Flakes of scale are to be held back behind a kettle's spout by a piece of bought gauze, 42 x 17 x 0.2 mm, and this part holds the gauze. It sits on the inner face of a 2 mm plastic wall, over a window 40 mm wide and 15 mm high; at mid height the window widens to 49 mm over a height of 5.2 mm, for fastening. A ledge above comes within 9.6 mm of the window's centre. The user takes the part out by hand for descaling, through a filling hole whose edge is 27 mm in from the wall, and pushes it back without tools. Boiling water pours through it several times a day; 200,000 a year.

I mould the frame in PP straight round the gauze, so nothing has to be fitted and no wire end is bare. PP stands boiling water and descaler, and it bends well enough for clips. The frame is 43.6 x 18.6 mm and 2.4 mm thick, leaves the window open but for a 1.8 mm wide finger tab, and buries the gauze 1 mm deep all round. Its upper edge clears the ledge by 0.3 mm.

A straight clip through a 2 mm wall would be too short to bend. Each clip therefore starts on a post, turns over, and runs back through the wall, which gives 7.3 mm of free leg from the turn to the barb's crest. It is 1.4 mm thick and must give 0.7 mm: strain is 1.5 x 1.4 x 0.7 / 7.3² = 2.8%. The barbs slope both ways, so the frame pulls out as well as in, and their tips are pointed to find the slots.

The tab crosses the middle of the window and stands 14 mm from the wall. The gate is on the free lower edge.

CAD program (OpenSCAD, mm):

```openscad
// Filter frame. The origin is the window's centre on the wall's inner face; Z points into the jug, and Y is up.

$fn = 96;

WALL = 2;
DRAFT = 0.6;  // degrees a side, on the finger tab
FILTER_W = 40;
FILTER_H = 15;
FILTER_RIM = 1.8;
FILTER_T = 2.4;
MESH_Z = 1.1;
MESH_T = 0.2;
CLIP_Y = 24.4;
CLIP_W = 5;
CLIP_ROOT = 5;
CLIP_CREST = -2.3;
CLIP_TIP = -4.2;

eps = 0.01;

y = CLIP_Y;
post = FILTER_W / 2 + FILTER_RIM - 1.4;
top = CLIP_ROOT + 1.3;

module filter_mesh() {
    translate([-(FILTER_W + WALL) / 2, -(FILTER_H + WALL) / 2, 0])
        cube([FILTER_W + WALL, FILTER_H + WALL, MESH_T]);
}

// clips, ramped both ways so that it pulls out
module clips() {
    for (m = [0, 1])
        mirror([m, 0, 0])
            rotate([90, 0, 0])
                linear_extrude(2 * CLIP_W, center = true)
                    polygon([
                        // rooted slightly into the frame
                        [post, FILTER_T - eps], [post + 1.4 - eps, FILTER_T - eps],
                        [post + 1.4, FILTER_T], [post + 1.5, CLIP_ROOT], [y - 1.5, CLIP_ROOT], [y - 1.4, CLIP_TIP],
                        [y - 0.9, CLIP_TIP], [y + 0.8, CLIP_CREST], [y, -1.8], [y - 0.1, top], [post + 0.1, top],
                    ]);
}

// their tips are pointed, to find the slots
module tips() {
    side = [[1, CLIP_TIP], [CLIP_W / 2, CLIP_CREST], [CLIP_W / 2 - 0.1, top]];
    rotate([90, 0, 90])
        linear_extrude(2 * FILTER_W, center = true)
            polygon(concat(side, [for (i = [2:-1:0]) [-side[i][0], side[i][1]]]));
}

// finger tab
module tab() {
    size = [1.8, FILTER_H + WALL];
    height = 14;
    inset = 2 * height * tan(DRAFT);
    linear_extrude(height, scale = [1 - inset / size[0], 1 - inset / size[1]])
        square(size, center = true);
}

difference() {
    union() {
        linear_extrude(FILTER_T)
            difference() {
                square([FILTER_W + 2 * FILTER_RIM, FILTER_H + 2 * FILTER_RIM], center = true);
                square([FILTER_W, FILTER_H], center = true);
            }
        intersection() {
            clips();
            tips();
        }
        tab();
    }
    translate([0, 0, MESH_Z])
        filter_mesh();
}
```
